Motor controllers on our drone sit behind openings in the outer skin. This part closes such an opening, carries the controllers and takes their heat outside.

All positions are from the opening's centre. The opening is 111 by 101 mm with 5.5 mm corners. Behind the 1 to 1.5 mm skin lies a frame with four bosses, bored 1.7 mm, on 100 by 90 mm. The frame is open over 94 by 82 mm. Inside go one or two controllers, each 70 by 34 mm with a flat metal base, spaced 40 mm apart. Outside, some positions get a heat sink of 88 by 80 mm.

Expect about 40 W from each controller for two minutes of hover. The part must come off for service. Weather: outdoors, -25 to +45 °C. Quantity: 180 a year.

Heat has to cross this part, so it is aluminium. A flat blank with four holes is a plain laser job in 6061, and black anodising protects it outdoors.

It measures 110 by 100 mm with 5 mm corners, which leaves 0.5 mm all round in the opening. At 1.5 mm thick it lies about level with the skin when it rests on the frame.

Four 2.6 mm holes on 100 by 90 mm take 2.2 mm tapping screws into the bosses, so it comes off with a screwdriver. Nothing else is drilled: controllers and heat sink are bonded to the two faces with thermal adhesive. The whole middle stays flat for that. Two controllers cover 70 by 74 mm, which fits the frame's opening, and the heat sink fits between the screws.

The plate itself holds about 40 J/K. It spreads the heat of a hover rather than storing it, so the sink and the air must do the rest.

The part in build123d (millimetres):

```python
"""Controller plate."""

from build123d import *

CLEAR = {2: 2.4, 2.2: 2.6, 2.5: 2.9, 3: 3.4, 4: 4.5, 5: 5.5, 6: 6.6}  # clearance holes
ESC_PLATE = (110, 100, 1.5)
ESC_SCREWS = (100, 90)
CUT = Mode.SUBTRACT


def about(size, middle=0.0):
    return middle - size / 2, middle + size / 2


def grid(pitch, middle=(0, 0)):
    return [(x, y) for x in about(pitch[0], middle[0]) for y in about(pitch[1], middle[1])]


with BuildPart() as plate:
    with BuildSketch():
        RectangleRounded(*ESC_PLATE[:2], 5)
        with Locations(*grid(ESC_SCREWS)):
            Circle(CLEAR[2.2] / 2, mode=CUT)
    extrude(amount=-ESC_PLATE[2])

result = plate.part
```
